Each arm of a folding drone turns on one pin in a forked aluminium bracket. The pin must stay fast in the bracket without squeezing its cheeks together, and come out with hand tools.

Distances from the near cheek's outer face:
- recess 7 mm across and 0.9 mm deep, where nothing may stand proud
- 5 mm bore, ending on a floor at 31.5 mm; the floor is 1.5 mm thick with a 3.2 mm hole
- cheeks from 0 to 6 and from 27 to 33 mm
- two bronze bushes, 5.00 mm bore, centred at 8.5 and 24.5 mm.

An M3 x 6 screw with a 0.5 mm washer is available from the far side. The arm presses on the pin with up to 3.0 kN, shared by the bushes. It turns by hand through 90 degrees, outdoors and in dust. Yearly need: 1,200.

Bending governs. Each bush puts in 1.5 kN about 5 mm from the cheek's support, so the pin sees 1,500 x 5 / 12 = 625 MPa. That calls for hardened steel, and 420 stainless hardens and resists weather. The pin is turned, hardened and then ground to 4.97 mm, which leaves 0.03 mm in the bushes.

The shank is 30.7 mm long. Its tip lands on the blind floor while the 0.8 mm head still floats 0.1 mm off its recess, flush with the cheek. The screw pulls the tip against that floor, so the clamping stays within the floor and the cheeks aren't drawn together. Medium threadlocker keeps the screw from shaking loose in flight, and a hand key still undoes it.

The M3 thread is 5 mm deep for 4 mm of screw, and it ends outside the middle length where bending peaks. A 2.5 mm hexagon in the head keeps the pin from turning while the screw is tightened. A slim taper at the tip finds the second bush.

CAD program (build123d, mm):

```python
"""Pivot pin. z = 0 lies under the head, 0.8 mm inside the near cheek's outer face, and the shank runs toward -z."""

from build123d import *

M25, M3, M4 = 2.5, 3, 4
CORE = {M25: 2.05, M3: 2.5, M4: 3.3}
TAP_DEPTH, TAP_RUNOUT = 7.5, 1.5
BRACKET_W = 33
PIVOT_D = 5
PIVOT_HEAD_D = 6.8
PIVOT_HEAD_H = 0.8
PIVOT_PLAY = 0.03
PIVOT_FLOOR, PIVOT_LEAD = 1.5, (0.7, 0.15)  # the pin's screw draws its end against the floor of a blind seat in the far cheek
PIVOT_KEY, PIVOT_KEY_DEPTH, PIVOT_PILOT, PIVOT_TAP = 2.5, 2.5, (2.55, 3.5), 5  # a hexagon key holds the pin meanwhile
PIVOT_L = BRACKET_W - PIVOT_HEAD_H - PIVOT_FLOOR
UP = (Align.CENTER, Align.CENTER, Align.MIN)
DOWN = (Align.CENTER, Align.CENTER, Align.MAX)


def facing(origin, normal):
    """The place of a hole's mouth, or of a screw's head, on a face with that outward normal."""
    return Plane(origin=origin, z_dir=normal).location


def drill(diameter, depth):
    Cylinder(diameter / 2, depth, align=DOWN, mode=Mode.SUBTRACT)


def tap(size, depth=TAP_DEPTH):
    drill(size, depth)
    drill(CORE[size], depth + TAP_RUNOUT)


def hex_socket(across, depth):
    with BuildPart(mode=Mode.PRIVATE) as key:
        with BuildSketch():
            RegularPolygon(across / 2, 6, major_radius=False)
        extrude(amount=-depth)
    return key.part


with BuildPart() as pin:
    Cylinder((PIVOT_D - PIVOT_PLAY) / 2, PIVOT_L, align=DOWN)
    chamfer(pin.edges().sort_by(Axis.Z)[0], *PIVOT_LEAD, reference=pin.faces().filter_by(GeomType.CYLINDER)[0])
    Cylinder(PIVOT_HEAD_D / 2, PIVOT_HEAD_H, align=UP)
    with Locations(facing((0, 0, -PIVOT_L), (0, 0, -1))):
        tap(M3, PIVOT_TAP)
    with Locations((0, 0, PIVOT_HEAD_H)):
        drill(*PIVOT_PILOT)
        add(hex_socket(PIVOT_KEY, PIVOT_KEY_DEPTH), mode=Mode.SUBTRACT)

result = pin.part
```
